Six of these cut the grass under a robotic lawn mower, each hanging loose on a disc of 99.5 mm radius that turns at 2,500 rpm, and each must fold back when it strikes a stone or a foot. Its pivot is a 5.5 mm shoulder screw on an 86.5 mm radius, with 1.1 mm between the screw's head and a washer; the cut must reach 110 mm from the disc's axis, neighbouring pivots are 86.5 mm apart, and the disc's underside is clear inward to a radius of 40 mm. It works in wet grass and sand, the owner replaces it, and 360,000 a year are needed for new mowers alone.

A wearing part made in such numbers should be a flat stamping. Stainless 420 is blanked soft, then hardened so that it keeps an edge in sand, and it resists rust in wet grass.

The blade is 36 x 18.5 x 0.6 mm and weighs about 2.6 g. Its tip lies 23.5 mm from the pivot, which gives the 110 mm reach. Its farthest corner swings on 25 mm, so neighbours 86.5 mm apart never touch and the blade is free all round.

At 2,500 rpm it pulls with 0.0026 kg x 0.093 m x (262 rad/s)² = 17 N. Beside the hole, 12.5 x 0.6 mm less 1.0 mm² for the ground edges leaves 6.5 mm², so the stress is only about 2.5 MPa.

The 6 mm hole leaves 0.5 mm of play on the screw, and the thickness leaves 0.5 mm under its head, so dirt doesn't lock it. Both long edges are ground at 20°, which gives a second edge when the disc turns the other way.

The model, in build123d:

```python
"""Blade.

The origin lies on the pivot's axis, in the blade's lower face. The tip points to +x, away from the disc's axis.
"""

import math
from build123d import *

PIVOT_R = 86.5
CUT_R = 110
BLADE, BLADE_POINT, BLADE_HOLE, BLADE_BEVEL = (36, 18.5, 0.6), 9, 6, 20
ON_BASE = (Align.CENTER, Align.CENTER, Align.MIN)


def lean(height, draft):
    return abs(height) * math.tan(math.radians(draft))


def headings(corners):
    """The corners as points, the way from each to the next, and the turn at each."""
    points = [Vector(c[0], c[1]) for c in corners]
    ways = [(b - a).normalized() for a, b in zip(points, points[1:] + points[:1])]
    return points, ways, [math.atan2(ways[k - 1].cross(way).Z, ways[k - 1].dot(way)) for k, way in enumerate(ways)]


def shrunk(corners, inset):
    """Corners (x, y, radius), anticlockwise and inset smaller all round."""
    points, ways, turns = headings(corners)
    if sum(a.cross(b).Z for a, b in zip(points, points[1:] + points[:1])) < 0:
        return shrunk(corners[::-1], inset)
    points = [p + Vector(0, 0, 1).cross(ways[k - 1] + ways[k]) * (inset / (1 + math.cos(turns[k]))) for k, p in enumerate(points)]
    return [(p.X, p.Y, max(c[2] - inset * math.copysign(1, t), 0.4) if len(c) > 2 and c[2] else 0) for p, c, t in zip(points, corners, turns)]


def outline(corners, z=0, inset=0, plane=Plane.XY):
    """The sketch through corners (x, y, radius), drawn inset smaller all round, z above its plane."""
    corners = shrunk(corners, inset)
    points, ways, turns = headings(corners)
    reach = [c[2] * math.tan(abs(t) / 2) for c, t in zip(corners, turns)]
    room = [min(1, 0.98 * (points[k] - points[k - 1]).length / max(reach[k] + reach[k - 1], 1e-9)) for k in range(len(points))]
    reach = [r * min(room[k], room[(k + 1) % len(room)]) for k, r in enumerate(reach)]
    edges = []
    for k, p in enumerate(points):
        edges.append(Edge.make_line(points[k - 1] + ways[k - 1] * reach[k - 1], p - ways[k - 1] * reach[k]))
        if reach[k]:
            edges.append(Edge.make_tangent_arc(p - ways[k - 1] * reach[k], ways[k - 1], p + ways[k] * reach[k]))
    return plane.offset(z) * Face(Wire(edges))


def across(corners, mode, inset=0):
    """An end view (y, z), carried along x past both ends of the blade."""
    extrude(outline(corners, 0, inset, Plane.YZ), 300, both=True, mode=mode)


def bosses(spots, d, tip, root, draft=1, mode=Mode.ADD, plane=Plane.XY):
    """Round bosses, d across at the tip and wider toward the root."""
    with Locations(*[plane.location * Pos(x, y, tip) * Rot(180 * (root < tip), 0, 0) for x, y in spots]):
        if draft:
            Cone(d / 2, d / 2 + lean(root - tip, draft), abs(root - tip), align=ON_BASE, mode=mode)
        else:
            Cylinder(d / 2, abs(root - tip), align=ON_BASE, mode=mode)


def holes(spots, d, floor, mouth, draft=0, plane=Plane.XY, mode=Mode.SUBTRACT):
    bosses(spots, d, floor, mouth, draft, mode, plane)


def blade_outline():
    length, width, _ = BLADE
    tip = CUT_R - PIVOT_R
    heel = tip - length
    return [(heel, -width / 4, 0.6), (heel + BLADE_POINT, -width / 2, 0.6), (tip, -width / 2, 0.6), (tip, width / 2, 0.6), (heel + BLADE_POINT, width / 2, 0.6), (heel, width / 4, 0.6)]


_, width, thick = BLADE
with BuildPart() as blade:
    extrude(outline(blade_outline()), thick, dir=(0, 0, 1))
    holes([(0, 0)], BLADE_HOLE, 0, thick)
    for side in (1, -1):  # both edges are ground
        across([(side * width / 2, 0), (side * width / 2, 1), (side * (width / 2 - 1 / math.tan(math.radians(BLADE_BEVEL))), 1)], Mode.SUBTRACT)

result = blade.part
```
